The fixed base of a hanging robot arm is bolted up against a carriage plate and holds everything below by one reducer. Distances run down from the mounting face, on the arm's axis. Eight M16 screws sit at (±170, ±215) and (±215, ±170), with two 12 mm dowels at (120, -228) and (-130, 228). The reducer's output, 170 mm across, ends at 146 mm and takes twelve M12 on a 136 mm circle; its case and the turret turn round it, and the turret's underside is at 268 mm. A 60 mm cable tube passes through the middle. The reducer's grease vents through the deck and a hose to a capped M12 x 1.5 outlet in the drum's side, and a gauge pin in a 5 mm hole in the drum's lower rim sets the axis's zero. On the back, 240 mm from the axis, sits a connector box, and near the rim a stop block that can be hit with 45 kN. The arm's 230 kg hang here, with a tilting moment of up to 2,400 N m in normal work and 3,300 N m in an emergency stop. Stay within 540 mm square. Yearly need: 100.

The load enters at a small hub and leaves at a wide bolt pattern, so the part is a drum with a deck across it. Ductile iron is stiff and takes shock from the stop. Sand casting suits 100 a year, and one core forms the ribbed hollow above the deck.

The tilting moment is greatest at the hub. There the deck is 28 mm thick, and six 11 mm ribs are deepest, standing 61 mm above the deck's skin, joined by a collar. Towards the wall they taper to 38 mm. At 2,400 N m they see 50 MPa, and in an emergency stop 50 x 3,300 / 2,400 = 69 MPa, well under the 250 MPa at which ductile iron yields. The reducer pilots 4 mm deep in the hub, which leaves 24 mm under its screws.

The foot is 500 mm square and 22 mm thick, with spot faces for the washers. One dowel hole is round and the other a slot, so that small errors in their spacing don't jam. The drum ends at 264 mm, 4 mm short of the turret. The stop block lies in a slot 18 mm deep, so the slot's sides take the blow, with a thicker wall behind it.

The part in build123d (millimetres):

```python
"""Base, drawn upside down: z = 0 is the mounting face, z runs down from it as the arm hangs, and the back is at -x."""

import math
from dataclasses import dataclass, replace
from functools import cache
from build123d import *

METRIC = {3: (0.5, 3.4, 6.5, 5.5, 2.5), 4: (0.7, 4.5, 8, 7, 3), 5: (0.8, 5.5, 10, 8.5, 4), 6: (1, 6.6, 11, 10, 5), 8: (1.25, 9, 15, 13, 6),
          10: (1.5, 11, 18, 16, 8), 12: (1.75, 13.5, 20, 18, 10), 16: (2, 17.5, 26, 24, 14), 20: (2.5, 22, 33, 30, 17)}
LEAD = 0.5  # chamfer at the mouth of each seat
SLIP = 0.04  # play of a pilot in its seat


@dataclass(frozen=True)
class Hole:
    """Like holes that open on the plane `at`, whose z points out of the metal."""
    at: Plane
    d: float
    depth: float
    points: tuple = ((0, 0),)
    thread: float = 0  # tapped length; d is then the thread's size
    fit: bool = False  # H7, with a lead-in
    through: bool = False
    above: float = 0  # metal that is cleared over the mouth
    fine: float = 0  # pitch of a fine thread
    ramp: float = 0  # width of a 30 degree lead-in for an O-ring

    def pitch(self):
        return self.fine or METRIC[self.d][0]

    def on(self, plane):
        return replace(self, at=Plane(plane.location * self.at.location))

    def reversed(self):
        """A through hole, seen from its other end."""
        return replace(self, at=flipped(self.at.offset(-self.depth)), points=tuple((x, -y) for x, y in self.points), above=0)

    def mouths(self):
        return [self.at.location * Pos(*p) for p in self.points]


@dataclass(frozen=True)
class Bolts:
    """A screwed joint on the plane `at`, whose z points to the heads."""
    at: Plane
    points: tuple
    size: int
    length: int
    grip: float
    sink: float = 0
    head: str = "ISO4762"

    def on(self, plane):
        return replace(self, at=Plane(plane.location * self.at.location))

    def clear(self, grip=None):
        return Hole(self.at.offset(grip or self.grip), METRIC[self.size][1], grip or self.grip, self.points, through=True, above=self.sink)

    def counterbore(self):
        return Hole(self.at.offset(self.grip + self.sink), METRIC[self.size][2], self.sink, self.points)

    def tapped(self, through=0):
        pitch = METRIC[self.size][0]
        thread = math.ceil(self.length - self.grip + 1.5 * pitch)
        return Hole(self.at, self.size, through or thread + 2 * pitch, self.points, through or thread, through=bool(through))

    def seats(self):
        return [self.at.offset(self.grip).location * Pos(*p) for p in self.points]


def polar(radius, angle, centre=(0, 0)):
    return centre[0] + radius * math.cos(math.radians(angle)), centre[1] + radius * math.sin(math.radians(angle))


def ring(circle, count, start=0):
    return tuple(polar(circle / 2, start + 360 * k / count) for k in range(count))


def grid(xs, ys):
    return tuple((x, y) for x in xs for y in ys)


def both(*values):
    return [s * v for v in values for s in (-1, 1)]


def rectangle(x0, x1, y0, y1, radius=0):
    return [(x0, y0, radius), (x1, y0, radius), (x1, y1, radius), (x0, y1, radius)]


def square(side, radius=0):
    return rectangle(-side / 2, side / 2, -side / 2, side / 2, radius)


def slot(x0, x1, width, y=0):
    return rectangle(x0 - width / 2, x1 + width / 2, y - width / 2, y + width / 2, width / 2)


def facing(way, x=0, y=0, z=0):
    """The plane through a point whose z is the named axis."""
    normal = {"X": Vector(1, 0, 0), "Y": Vector(0, 1, 0), "Z": Vector(0, 0, 1)}[way[1]] * (1 if way[0] == "+" else -1)
    return Plane((x, y, z), x_dir=(0, 1, 0) if way[1] == "X" else (1, 0, 0), z_dir=normal)


def flipped(plane):
    return Plane(plane.origin, x_dir=plane.x_dir, z_dir=-plane.z_dir)


@dataclass(frozen=True)
class Reducer:
    """z = 0 is the back of the case's flange, and the output faces +z. Pairs are (diameter, z)."""
    flange: tuple
    back: tuple
    front: tuple
    output: tuple
    bore: float
    case_bolts: Bolts
    output_bolts: Bolts
    play: float = SLIP


A1_REDUCER = Reducer((252, 20), (200, -22), (206, 50), (170, 59), 96, Bolts(Plane.XY, ring(233, 14), 10, 35, 20), Bolts(Plane.XY.offset(59), ring(136, 12, 15), 12, 45, 24))
RECESS = 4  # an output pilots this deep in its link
FOOT, FOOT_THICK, FOOT_CORNER, BASE_TOP, DECK_Z = 500, 22, 62, 264, (122, 150)
BASE_SKIN = [(0, FOOT_THICK - 2), (240, FOOT_THICK - 2), (232.5, 30, 12), (228, BASE_TOP), (0, BASE_TOP)]
COLLAR_R, COLLAR_Z = 85, 72
BASE_CELLAR = [(0, 0), (224, 0), (221, 137, 5), (COLLAR_R + 14, 137, 8), (COLLAR_R + 12, COLLAR_Z, 3), (COLLAR_R + 2, COLLAR_Z, 3), (COLLAR_R, DECK_Z[0] - 3), (COLLAR_R, DECK_Z[0]), (0, DECK_Z[0])]
BASE_WELL = [(0, DECK_Z[1]), (96, DECK_Z[1]), (102, 147), (218, 147, 5), (220.5, BASE_TOP), (0, BASE_TOP)]
BASE_RIB, BASE_RIB_THICK, BASE_RIBS = [(92, 140), (92, COLLAR_Z + 4), (112, COLLAR_Z + 4), (226, 100), (226, 140)], 11, 6
FOOT_BOLTS = Bolts(Plane.XY, grid(both(170), both(215)) + grid(both(215), both(170)), 16, 45, FOOT_THICK - 2)
FOOT_SPOT = 32
SIDE_PAD, SIDE_PAD_Z, SIDE_PAD_DRAFT = [(-112, 196), (112, 196), (60, 236, 20), (-60, 236, 20)], 10, 1.2  # a flat on each side carries a rating plate
SIDE_FACES = [Plane(Rot(0, 0, a) * Pos(0, SIDE_PAD[2][1], SIDE_PAD_Z) * Rot(SIDE_PAD_DRAFT - 90, 0, 0)) for a in (0, 180)]
FOOT_DOWELS = Hole(facing("-Z"), 12, 16, ((120, 228), (-130, -228)), fit=True)
A1_SEAT = facing("-Z", z=205)
TUBE_OUTSIDE = 60
TUBE_BOLTS = Bolts(facing("-Z"), ring(80, 4, 45), 6, 16, 6)
BOX_WIDTH = 240
BOX_FLOOR = 8
BOX_SEAT = facing("-X", x=-240, z=124)
BOX_WINDOW = Hole(Plane.XY, 60, 30, ((-32, 30),), through=True)
BOX_BOLTS = Bolts(Plane.XY, grid(both(62), both(66)), 8, 20, BOX_FLOOR)
STOP_SUNK = 18
STOP_WIDTH = 80
STOP_FOOT = 16
STOP_SEAT = facing("-X", x=BOX_SEAT.origin.X + STOP_SUNK, z=243)
STOP_SLOT = rectangle(-STOP_WIDTH / 2 - 0.15, STOP_WIDTH / 2 + 0.15, -32, 25, 6.5)
STOP_BOSS = [(-230, 140), (-204, 140), (-207, BASE_TOP), (-230, BASE_TOP)]  # thickens the wall behind it
STOP_BOLTS = Bolts(Plane.XY, grid(both(30), [0]), 12, 30, STOP_FOOT)
PLUG = 12
PLUG_PITCH = 1.5
VENT_RADIUS = 56
VENT_GROOVE_DEPTH = 4
VENT_AT = Plane(Rot(0, 0, -60) * Pos(0, 0, DECK_Z[1] - RECESS))
VENT_GROOVE = slot(42, VENT_RADIUS, 12)
VENT_TAP = Hole(flipped(VENT_AT.offset(DECK_Z[0] - VENT_AT.origin.Z)), 10, 20, ((VENT_RADIUS, 0),), 11, through=True, fine=1)
OUTLET_TAP = Hole(SIDE_FACES[1], PLUG, 18, ((-35, -60),), 18, through=True, fine=PLUG_PITCH)
GAUGE = 5
GAUGE_DEPTH = 7
A1_GAUGE = (-217, 47)


def gauge_hole(way, x, y, z, through=0):
    return Hole(facing(way, x, y, z), GAUGE, through or GAUGE_DEPTH, fit=True, through=bool(through))


BASE_GAUGE = gauge_hole("+Z", *A1_GAUGE, BASE_TOP)


def runs(points):
    """A closed outline as (start, middle, end) runs; middle is None on a straight. A corner's third value is its radius, or its chamfer if negative."""
    ends = []
    for k, corner in enumerate(points):
        here, size = Vector(*corner[:2]), corner[2] if len(corner) > 2 else 0
        back, on = ((Vector(*points[j % len(points)][:2]) - here).normalized() for j in (k - 1, k + 1))
        half = math.radians(back.get_angle(on)) / 2
        leg = size / math.tan(half) if size > 0 else -size
        middle = here + (back + on).normalized() * size * (1 / math.sin(half) - 1) if size > 0 else None
        ends.append((here + back * leg, middle, here + on * leg))
    joined = [run for a, b in zip(ends, ends[1:] + ends[:1]) for run in (a, (a[2], None, b[0]))]
    return [run for run in joined if (run[0] - run[2]).length > 1e-6]


def outline(points, at=Plane.XY):
    return at * Face(Wire([Edge.make_three_point_arc(a, m, b) if m else Edge.make_line(a, b) for a, m, b in runs(points)]))


def prism(points, z0, z1, at=Plane.XY, mode=Mode.ADD, taper=0):
    """Extrudes an outline from z0 to z1 of a plane."""
    face = at.offset(z0) * (points if isinstance(points, Face) else outline(points))
    way = at.z_dir * math.copysign(1, z1 - z0)
    return extrude(face if face.normal_at().dot(way) > 0 else -face, abs(z1 - z0), taper=taper, mode=mode)


def half_section(profile, at):
    return outline(profile, Plane(at.origin, x_dir=at.x_dir, z_dir=-at.y_dir))


def turned(profile, at=Plane.XY, mode=Mode.ADD):
    """Revolves a profile of (radius, z) about a plane's z."""
    return revolve(half_section(profile, at), Axis(at.origin, at.z_dir), mode=mode)


def drill(*holes):
    """Cuts holes; a thread stands at its major diameter, with the tap drill's hole below it."""
    tools = []
    for h in holes:
        r, lead = h.d / 2, h.ramp or LEAD * h.fit
        wall = [(r + lead, h.above), (r + lead, 0), (r, -lead / math.tan(math.radians(30 if h.ramp else 45)))][not h.above:] if lead else [(r, h.above)]
        if 0 < h.thread < h.depth:
            wall += [(r, -h.thread), (r := r - h.pitch() / 2, -h.thread)]
        tool = Solid.revolve(half_section([(0, h.above), *wall, (r, -h.depth), (0, -h.depth)], Plane.XY), 360, Axis.Z)
        tools += [mouth * tool for mouth in h.mouths()]
    add(tools, mode=Mode.SUBTRACT)


def seat(at, d, depth, **more):
    return Hole(at, d, depth, fit=True, **more)


def output_seat(r, at, recess=RECESS):
    """Pilot recess and screw holes of the link that a reducer at `at` drives."""
    return [seat(flipped(at.offset(r.output[1] - recess)), r.output[0], recess), r.output_bolts.clear().on(at)]


TUBE_SEAT = Plane.XY.offset(DECK_Z[0])
BASE_DECK = [*output_seat(A1_REDUCER, A1_SEAT), seat(flipped(TUBE_SEAT), TUBE_OUTSIDE, 24, through=True), TUBE_BOLTS.tapped().on(TUBE_SEAT)]
BASE_FOOT = [FOOT_BOLTS.clear(), replace(replace(FOOT_BOLTS, sink=4).counterbore(), d=FOOT_SPOT), replace(FOOT_DOWELS, points=FOOT_DOWELS.points[:1])]
DOWEL_SPOTS = [mouth.position for mouth in FOOT_DOWELS.mouths()]
DOWEL_SLOT, DOWEL_SLOT_AT = slot(-1.5, 1.5, FOOT_DOWELS.d + SLIP), Plane(DOWEL_SPOTS[1], x_dir=DOWEL_SPOTS[0] - DOWEL_SPOTS[1], z_dir=(0, 0, -1))  # the second dowel only clocks
BASE_BACK = [BOX_WINDOW.on(BOX_SEAT), BOX_BOLTS.tapped().on(BOX_SEAT), STOP_BOLTS.tapped(16).on(STOP_SEAT)]


@cache
def base_casting():
    back = BOX_SEAT.origin.X
    with BuildPart() as cellar:
        turned(BASE_CELLAR)
        for k in range(BASE_RIBS):
            prism(BASE_RIB, -BASE_RIB_THICK / 2, BASE_RIB_THICK / 2, Plane.XZ.rotated((0, 0, 30 + 360 * k / BASE_RIBS)), Mode.SUBTRACT)
    with BuildPart() as well:
        turned(BASE_WELL)
        prism(STOP_BOSS, -100, 100, Plane.XZ, Mode.SUBTRACT)
    with BuildPart() as part:
        prism(square(FOOT, FOOT_CORNER), 0, FOOT_THICK, taper=2)
        turned(BASE_SKIN)
        for angle in (0, 180):
            prism(SIDE_PAD, SIDE_PAD_Z, BASE_TOP - 2, Plane(Rot(0, 0, angle)), taper=SIDE_PAD_DRAFT)
        prism([(-BOX_WIDTH / 2 - 4, 10), (BOX_WIDTH / 2 + 4, 10), (BOX_WIDTH / 2, 216, 8), (66, 217, 8), (62, BASE_TOP - 2, 4), (-62, BASE_TOP - 2, 4), (-66, 217, 8), (-BOX_WIDTH / 2, 216, 8)], back, -180, Plane.YZ)
        add(cellar.part, mode=Mode.SUBTRACT)
        add(well.part, mode=Mode.SUBTRACT)
    return part.part


with BuildPart() as part:
    add(base_casting())
    drill(*BASE_DECK, *BASE_FOOT, *BASE_BACK, VENT_TAP, OUTLET_TAP, BASE_GAUGE)
    prism(STOP_SLOT, 0, STOP_SUNK, STOP_SEAT, Mode.SUBTRACT)
    prism(VENT_GROOVE, 0, -VENT_GROOVE_DEPTH, VENT_AT, Mode.SUBTRACT)
    prism(DOWEL_SLOT, 0, -FOOT_DOWELS.depth, DOWEL_SLOT_AT, Mode.SUBTRACT)

result = part.part
```
